I need a propeller for a pocket drone, turning anticlockwise seen from above. Heights in mm from the arm's centre line.

It pushes by hand onto a knurled steel stub, 1.2 across, which runs from z 6.3 to 11.2 and has a groove 0.5 wide at z 9.6. The arm below reaches z 6.3 at the shaft. In flight the drone's side is 36.0 from the shaft. Folded, the propeller lies lengthwise in a narrow recess, under a roof at z 15.

It should lift 0.184 N at 13,400 rpm with about 1.6 mN m, and 0.26 N at 16,000. It will hit walls and fingers. Our tools don't fill edges thinner than 0.35. Quantity: 200,000 a year.

The recess decides on two blades, since they can lie in one line along the body. The diameter is 67.6 mm, which leaves 2.2 mm to the drone's side.

It is moulded in PA6, which bends in a knock where a stiffer plastic would snap, and which can close into the stub's groove.

The blades are 10.2 mm wide at nearly 9 mm from the shaft and taper to about 6 mm near the tip. Their angle falls from 19° at the root to 16° at the tip, because the tip moves faster. The straight edge leads. The section is an arched aerofoil 0.8 mm thick with 0.4 mm edges, a little above what the tools fill.

The hub is 3.6 mm across and starts at z 6.5, 0.2 mm above the arm. Its bore is 1.15 mm for a press on the stub, and ends at z 11.2, so the stub's end sets the height. The pointed cap ends at z 13.8, under the roof.

CAD program (build123d, mm):

```python
"""Anticlockwise propeller."""

import math
from functools import cache
from build123d import *

DRAFT = 0.6
LEAD_IN = 0.3
STUB_D = 1.2
SHAFT_TOP = 11.2
HUB_PRESS = 0.05
PROP_D, HUB_D, HUB_Z, BLADE_Z, BLADE_T, CAP_TOP = 67.6, 3.6, 6.5, 10.8, 0.7, 13.8
LEAD, ROOT_HALF, WIDEST, TIP_TRAIL, TIP_R = 3.3, 3.4, (8.5, 7.0), 2.9, 1.3
PITCH_ROOT, PITCH_TIP, CAMBER, DROOP = 19.0, 16.0, 0.014, 1.2
EDGE_T = 0.4  # the land at both edges of a blade, a little above the 0.35 that fills
AEROFOIL = [(0, EDGE_T), (0.08, 0.62), (0.3, 0.8), (0.7, 0.7), (1, EDGE_T)]  # share of the chord from the leading edge, thickness


def tan(degrees):
    return math.tan(math.radians(degrees))


def pin(d, z0, z1, at=(0, 0), draft=DRAFT):
    """A round boss or hole from its root at z0 to its end at z1, where it is d across."""
    way = Plane((*at, z0), z_dir=(0, 0, z1 - z0))
    return Solid.make_cone(d / 2 + abs(z1 - z0) * tan(draft), d / 2, abs(z1 - z0), way) if draft else Solid.make_cylinder(d / 2, abs(z1 - z0), way)


def lead_in(d, z, way, at=(0, 0), depth=LEAD_IN):
    """The chamfer at the mouth of a bore that runs from z upward (1) or downward (-1)."""
    return Solid.make_cone(d / 2 + depth, d / 2, depth, Plane((*at, z), z_dir=(0, 0, way)))


def grown(points, by):
    """The polygon with each side moved outward."""
    corners = [Vector(*p) for p in points]
    turn = math.copysign(1, sum(a.cross(b).Z for a, b in zip(corners, corners[1:] + corners[:1])))
    normals = [(b - a).normalized().cross(Vector(0, 0, turn)) for a, b in zip(corners, corners[1:] + corners[:1])]
    return [tuple(p + (m + n) * (by / (1 + m.dot(n))))[:2] for p, m, n in zip(corners, normals[-1:] + normals, normals)]


def prism(points, z0, z1, draft=DRAFT, plane=Plane.XY):
    """A drafted rib, pad or pocket from its root at z0 to its end at z1, where it has this outline."""
    ends = ((grown(points, abs(z1 - z0) * tan(draft)), z0), (points, z1))
    return Solid.make_loft([Wire.make_polygon([plane.from_local_coords((*p, z)) for p in outline]) for outline, z in ends], ruled=True)


def oblong(width, length, x=0.0, y=0.0):
    return [(x + a * width / 2, y + b * length / 2) for a, b in ((-1, -1), (1, -1), (1, 1), (-1, 1))]


def blade_sheet(top, bottom, half=9.0, beyond=1.0):
    """The twisted, cambered sheet that the propeller lies in, between two heights over its middle surface."""
    stations = [(ROOT_HALF, PITCH_ROOT, 0), (PROP_D / 2 + 0.5, PITCH_TIP, DROOP), (PROP_D / 2 + beyond, PITCH_TIP, DROOP)]
    sections = []
    for x, pitch, droop in [(-x, -pitch, droop) for x, pitch, droop in stations[::-1]] + stations:
        arch = lambda lift: [(x, y, BLADE_Z - droop + lift + y * tan(pitch) + CAMBER * half**2 * (-1 if y else 1)) for y in (-half, 0, half)]
        upper, lower = Edge.make_bezier(*arch(top)), Edge.make_bezier(*arch(bottom)[::-1])
        sections.append(Wire([upper, Edge.make_line(upper @ 1, lower @ 0), lower, Edge.make_line(lower @ 1, upper @ 0)]))
    return Solid.make_loft(sections, ruled=True)


def aerofoil(span):
    """The blade's section at this share of its span, a little wider than its outline: the back arches over the sheet's underside."""
    x = ROOT_HALF + span * (PROP_D / 2 + 0.5 - ROOT_HALF)
    slope = tan(PITCH_ROOT) + span * (tan(PITCH_TIP) - tan(PITCH_ROOT))
    trail = WIDEST[1] + (TIP_TRAIL - WIDEST[1]) * (x - WIDEST[0]) / (PROP_D / 2 - 0.3 - WIDEST[0])

    def at(share, height):
        y = LEAD + 0.05 - share * (LEAD + trail + 0.1)
        return x, y, BLADE_Z - span * DROOP + y * slope - CAMBER * y**2 - BLADE_T / 2 + height

    shares = [share for share, _ in AEROFOIL]
    back, face = Edge.make_spline([at(*p) for p in AEROFOIL], parameters=shares), Edge.make_spline([at(share, 0) for share in (1, 0.5, 0)], parameters=[0, 0.5, 1])
    return Wire([back, Edge.make_line(back @ 1, face @ 0), face, Edge.make_line(face @ 1, back @ 0)])


@cache
def make_anticlockwise_propeller():
    blade = [(ROOT_HALF, -LEAD), (WIDEST[0], -WIDEST[1]), (PROP_D / 2 - 0.3, -TIP_TRAIL), (PROP_D / 2, LEAD)]
    with BuildPart() as propeller:
        with BuildSketch() as outline:
            Polygon(*blade, *[(-x, -y) for x, y in blade], align=None)
            fillet([v for v in outline.vertices() if abs(v.X) > ROOT_HALF + 1], TIP_R)
        extrude(amount=20)
        # The square centre, and a blade on each side of it
        centre = blade_sheet(BLADE_T / 2, -BLADE_T / 2) & prism(oblong(2 * ROOT_HALF, PROP_D), 0, 20, 0)
        wing = Solid.make_loft([aerofoil(span) for span in (0, 0.5, 1)])
        add(centre + wing + wing.rotate(Axis.Z, 180), mode=Mode.INTERSECT)
        # Hub with its pointed cap
        with BuildSketch(Plane.XZ):
            r, shoulder = HUB_D / 2, BLADE_Z + 0.9
            with BuildLine():
                Polyline((0, CAP_TOP), (0, HUB_Z), (r - 0.06, HUB_Z), (r, BLADE_Z), (r - 0.02, shoulder), (r - 0.5, shoulder + 0.1))
                ThreePointArc((r - 0.5, shoulder + 0.1), (0.95, CAP_TOP - 0.9), (0.3, CAP_TOP))
                Line((0.3, CAP_TOP), (0, CAP_TOP))
            make_face()
        revolve(axis=Axis.Z)
        add([pin(STUB_D - HUB_PRESS, 0, SHAFT_TOP, draft=0), lead_in(STUB_D - HUB_PRESS, HUB_Z, 1, depth=0.2)], mode=Mode.SUBTRACT)
    return propeller.part


result = make_anticlockwise_propeller()
```
